This is the case of a single-stage planetary gearbox that hangs under a rotary table. z = 0 is the face that bolts up to the plate above.

- Plate above: 110 mm recess, 7 mm deep, then a 76 mm hole; M8 threads on a 130 mm circle at 45°. The gearbox's shaft must be free to find its mate's axis before the screws are tightened.
- Output shaft: two ball bearings 35 x 62 x 14 from z = -26 to +2, and a seal 35 x 62 x 7 from z = 5 to 12.
- Carrier disc, turning: 76 mm across, z = -43.4 to -30.3.
- Fixed internal gear: 105.985 mm outside, 22.5 mm thick, top face at z = -43.5. It must not turn under 65 Nm.
- Bottom cover: face at z = -69.2, with a 3.2 mm spigot that presses on the gear.

IP65, filled with grease; liquid gasket seals the flat joints to plate and cover. 300 a year.

Gear seat and bearing seat have to share an axis, and the outside is nearly square, so I mill it from 6061-T6 bar and finish the gear seat by turning, with the body held on a mandrel in its bearing seat.

The body is 115 mm square, which leaves 4.5 mm of wall beside the 106 mm gear seat. The corners are fluted below an 18 mm flange, so the M8 screws and their key reach up from below. At the flutes the wall thins to about 2.5 mm, the weakest place.

The pilot is 109.8 mm in a 110 mm recess: that play lets the output shaft align itself first. A 72 mm boss reaches 12 mm up through the plate and gives one continuous 62 mm bore for bearings and seal, with a circlip groove between them.

Four 6 mm dowels pressed into the gear's shoulder, on a 97 mm circle, stop it turning. Each sees 65 / 0.0485 / 4 = 335 N. Eight M5 threads hold the cover.

CAD program (FreeCAD, mm):

```python
"""Gearbox body. Here z = 0 is its lower end, 69 mm below the brief's z = 0; up is the same."""

import math
import FreeCAD as App
import Part
from FreeCAD import Vector

EDGE = 0.5
FLOAT = 0.2  # play of the gearbox's pilot: the output shaft finds its mate's axis before the gearbox is screwed tight
PRESS = 0.03  # a pin's hole is finished this much under size on the side that keeps it
METRIC = {4: (0.7, 3.3, 4.5, 8, 7, 3), 5: (0.8, 4.2, 5.5, 9.5, 8.5, 4), 6: (1, 5, 6.6, 11, 10, 5),
          8: (1.25, 6.8, 9, 14, 13, 6), 10: (1.5, 8.5, 11, 17.5, 16, 8)}
BODY_L = 69
BALL_OD = 62
BALL_B = 14
BORE_CLIP_GROOVE = 65
BORE_CLIP_SLOT = 2.15
DOWEL = (6, 16)
NEEDLE_BEARING_L = 10  # width
CUP_SUNK = 0.25
PLANET_B = 2 * (NEEDLE_BEARING_L + CUP_SUNK)
ANNULUS_B = PLANET_B + 2  # holds body and cover off the planets' faces


def circle_of(diameter, count, start=0):
    """Evenly spaced points on a circle."""
    return [(diameter / 2 * math.cos(a), diameter / 2 * math.sin(a)) for a in (math.radians(start + 360 * k / count) for k in range(count))]


def corner_pairs(x, y):
    """A point, its twin across the diagonal, and both in all four corners."""
    return [(x, y), (y, x), (-y, x), (-x, y), (-x, -y), (-y, -x), (y, -x), (x, -y)]


LAND_D = 56
PILOT_D = 110
PILOT_H = 5
BOSS_D = 72
BOSS_H = 12
GEARBOX_SCREWS = circle_of(130, 4, 45)
GEARBOX_SUNK = 1
BODY_W, BODY_FLANGE_T, BODY_CORNER, BODY_D, FLUTE_AT, FLUTE_R = 115, 18, 10, 130, 36, 11
ANNULUS_D, COVER_SPIGOT_H, ANNULUS_DOWELS = 106, 3, circle_of(97, 4)
CARRIER_ROOM_D, CARRIER_ROOM_H, BODY_SEAT_Z = 80, 40, 43
COVER_SCREWS = corner_pairs(50.5, 29)
COVER_THREAD = 12


def bore(*corners):
    """A stepped bore, from the bottom up; a chamfer opens a mouth."""
    points = [(0, corners[0][1])]
    for k, (d, z, size) in enumerate(corners):
        inward = 1 if k % 2 == 0 else -1
        points += [(d / 2 + size, z), (d / 2, z + inward * size)][::inward] if size else [(d / 2, z)]
    points += [(0, corners[-1][1]), points[0]]
    section = Part.Face(Part.makePolygon([Vector(x, 0, z) for x, z in points]))
    return section.revolve(Vector(0, 0, 0), Vector(0, 0, 1), 360)


def drilled(points, z, diameter, depth):
    """Holes that go up from a level face at this height."""
    return [Part.makeCylinder(diameter / 2, depth, Vector(x, y, z)) for x, y in points]


def counterbored(points, z, size, sunk, depth):
    """Clearance holes for socket screws."""
    return drilled(points, z, METRIC[size][2], depth) + drilled(points, z, METRIC[size][3], sunk)


def tapped(points, z, size, depth):
    """Blind threads, drilled three pitches deeper."""
    return drilled(points, z, size, depth) + drilled(points, z, METRIC[size][1], depth + 3 * METRIC[size][0])


def reamed(points, z, diameter, depth, over=0):
    """Blind dowel holes, with the pilot drill's run-out."""
    return drilled(points, z, diameter + over, depth) + drilled(points, z, diameter - 0.2, depth + 1)


def level_edges(part, *heights):
    """The outlines of a piece's level faces at these heights."""
    return [e for z in heights for f in part.Faces
            if isinstance(f.Surface, Part.Plane) and abs(f.Surface.Axis.z) > 0.999 and abs(f.CenterOfMass.z - z) < 1e-6
            for e in f.OuterWire.Edges]


def cut_square(width, corner, z):
    a, b = width / 2, width / 2 - corner
    points = [(a, -b), (a, b), (b, a), (-b, a), (-a, b), (-a, -b), (-b, -a), (b, -a), (a, -b)]
    return Part.Face(Part.makePolygon([Vector(x, y, z) for x, y in points]))


def fluted_block(height):
    """The gearbox's section: a square whose corners make way for the flange screws."""
    block = Part.makeBox(BODY_W, BODY_W, height, Vector(-BODY_W / 2, -BODY_W / 2, 0))
    block = block.common(Part.makeCylinder(BODY_D / 2, height))
    flute = Part.makeBox(BODY_W / 2, BODY_W / 2, height, Vector(FLUTE_AT, FLUTE_AT, 0))
    upright = [e for e in flute.Edges if abs(e.Vertexes[0].Z - e.Vertexes[-1].Z) > height / 2]
    flute = flute.makeFillet(FLUTE_R, upright)
    return block.cut([flute.rotated(Vector(0, 0, 0), Vector(0, 0, 1), a) for a in (0, 90, 180, 270)])


crown, flange, shoulder = BODY_L + BOSS_H, BODY_L - BODY_FLANGE_T, COVER_SPIGOT_H + ANNULUS_B

body = fluted_block(flange)
body = body.fuse(cut_square(BODY_W, BODY_CORNER, flange).extrude(Vector(0, 0, BODY_FLANGE_T))).removeSplitter()
body = body.makeChamfer(EDGE, level_edges(body, BODY_L))

pilot = Part.makeCylinder((PILOT_D - FLOAT) / 2, PILOT_H, Vector(0, 0, BODY_L))
boss = Part.makeCylinder(BOSS_D / 2, BOSS_H, Vector(0, 0, BODY_L))
body = body.fuse([pilot, boss]).removeSplitter()
body = body.makeChamfer(EDGE, level_edges(body, BODY_L + PILOT_H, crown))

body = body.cut(bore((ANNULUS_D, 0, EDGE), (ANNULUS_D, shoulder, 0), (CARRIER_ROOM_D, shoulder, 0), (CARRIER_ROOM_D, CARRIER_ROOM_H, 0),
                     (LAND_D, CARRIER_ROOM_H, 0), (LAND_D, BODY_SEAT_Z, 0), (BALL_OD, BODY_SEAT_Z, 0), (BALL_OD, crown, EDGE)))
body = body.cut(Part.makeCylinder(BORE_CLIP_GROOVE / 2, BORE_CLIP_SLOT, Vector(0, 0, BODY_SEAT_Z + 2 * BALL_B)))
body = body.cut(counterbored(GEARBOX_SCREWS, flange, 8, GEARBOX_SUNK, BODY_FLANGE_T))
body = body.cut(tapped(COVER_SCREWS, 0, 5, COVER_THREAD))
body = body.cut(reamed(ANNULUS_DOWELS, shoulder, DOWEL[0], DOWEL[1] / 2 + 1, -PRESS))

result = body.removeSplitter()
Part.show(result)
```
